The brush arms of a cleaning robot are all alike, and each has two studs for a motor. Only one arm of each pair has a motor. On the other, the stud nuts must still clamp the arm's cover on its gasket. Design what fills the motor flange's place.

- The stud has an 11.98 mm shoulder that stands 7.5 mm out of the cover, then an M8 thread.
- The motor flange that is missing here is 8 mm thick, and the nut must sit at the same height as over it.
- Above comes a washer with an 8.4 mm bore, 21 mm across and 4 mm thick.
- The nut clamps with 5 kN.
- The cover is of anodised aluminium and stands in the wet.
- Users swap these parts with the motor, so they should go on either way round.
- Two arms with two studs each: 600 a year.

A plain ring is enough. Its length is 8 mm, as the flange's: below 7.5 mm the washer would land on the stud's shoulder and the cover would stay loose.

The bore of 12.2 mm slips over the shoulder by hand. Outside it is 21 mm, so the washer covers its whole face. Inside the chamfers each face has π/4 × (20² - 12.2²) = 197 mm², and 5 kN presses on it with 25 MPa. That is low for 6061 and for the cover below.

I turn it from 6061 bar, the cover's own alloy, so that it sets up no galvanic pair with it. Both ends are the same, with 0.5 mm chamfers outside, and it can't be fitted wrongly.

CAD program (build123d, mm):

```python
"""Stud spacer."""

from collections import defaultdict, namedtuple
from functools import cache
from build123d import *

EDGE = 0.5  # lead-in chamfer
BELL_FLANGE_T = 8
STUD_WASHER = (8.4, 21, 4)
STUD_SPACER_BORE = 12.2  # slips over a stud's shoulder
ON_BASE = (Align.CENTER, Align.CENTER, Align.MIN)
Turned = namedtuple("Turned", "outer inner holes", defaults=((), ()))


def cut_holes(holes):
    """Like holes are cut as one pattern."""
    patterns = defaultdict(list)
    for h in holes:
        patterns[h._replace(at=None, along=None)].append(Plane(h.at, z_dir=h.along).location)
    for h, spots in patterns.items():
        with Locations(*spots):
            if h.depth > h.tap_depth:
                Cylinder(h.d / 2, h.depth, align=ON_BASE, mode=Mode.SUBTRACT)
            if h.tap:
                Cylinder(h.tap / 2, h.tap_depth, align=ON_BASE, mode=Mode.SUBTRACT)
            if h.sink:
                Cone(h.sink / 2, h.d / 2, (h.sink - h.d) / 2, align=ON_BASE, mode=Mode.SUBTRACT)


def stepped(z, *steps, inside=False):
    """(r, z) along steps of (diameter, length), with every free corner chamfered."""
    way, line = -1 if inside else 1, []
    for k, (d, length) in enumerate(steps):
        r = d / 2
        first = k == 0 or way * (d - steps[k - 1][0]) > 2 * EDGE
        last = k == len(steps) - 1 or way * (d - steps[k + 1][0]) > 2 * EDGE
        c = min(EDGE, length / 2.5)
        line += [(r - way * c, z), (r, z + c)] if first else [(r, z)]
        z += length
        line += [(r, z - c), (r - way * c, z)] if last else [(r, z)]
    return line


def spin(outer, inner=(), holes=()):
    inner = inner or [(0, outer[0][1]), (0, outer[-1][1])]
    with BuildSketch(Plane.XZ) as section:
        Polygon(*outer, *reversed(inner), align=None)
    revolve(section.sketch, Axis.Z)
    cut_holes(holes)


STUD_SPACER = Turned(stepped(0, (STUD_WASHER[1], BELL_FLANGE_T)), [(STUD_SPACER_BORE / 2, 0), (STUD_SPACER_BORE / 2, BELL_FLANGE_T)])


@cache
def make_stud_spacer():
    with BuildPart() as spacer:
        spin(*STUD_SPACER)
    return spacer.part


result = make_stud_spacer()
```
